A drone's plastic liquid tank lies in a cradle under a flat body plate. Something soft has to fill the space between them, so that the tank neither rattles nor lifts off its cradle in rough air. Two are used per aircraft, 600 a year.

The gap is 9 mm, and varies with the tank's moulding. Datum is the body's centre, x across. The tank's flat top is 180 mm wide in x. One piece goes in front of the centre and one behind, stuck to the plate. Screw heads 3 mm high stand under the plate at y = ±31, and at y = 84 near the middle. They leave y = 34 to 81 free, and the same room in front. Rain, spray and rinsing water reach the place.

The gap is not exact, so the filler must be springy rather than solid. I use closed-cell EPDM foam, which does not soak up spray. At 12 mm thick it is squeezed by a quarter in the 9 mm gap. It still presses if a tank comes out a millimetre or two low.

Each pad is 150 x 30 mm. The length stays on the tank's 180 mm flat top. The width, centred 60 mm from the middle, passes between the screw heads with more than 5 mm to spare on each side. Two strips set apart also steady the tank against pitching better than one pad in the centre.

The shape is cut from sheet on a steel-rule die, which is cheap even for 600 a year. The corners have a 5 mm radius, so they are slow to peel.

The part in FreeCAD (millimetres):

```python
"""Tank pad, from the middle of its underside, which lies on the tank 60 mm in front of or behind the body's centre."""

import FreeCAD as App
import Part
from FreeCAD import Vector

TANK_PAD = (150, 30, 12)

size = TANK_PAD
radius = 5

pad = Part.makeBox(*size, Vector(-size[0] / 2, -size[1] / 2, 0))
corners = [e for e in pad.Edges if abs(e.BoundBox.ZLength - size[2]) < 0.01]
result = pad.makeFillet(radius, corners)
Part.show(result)
```
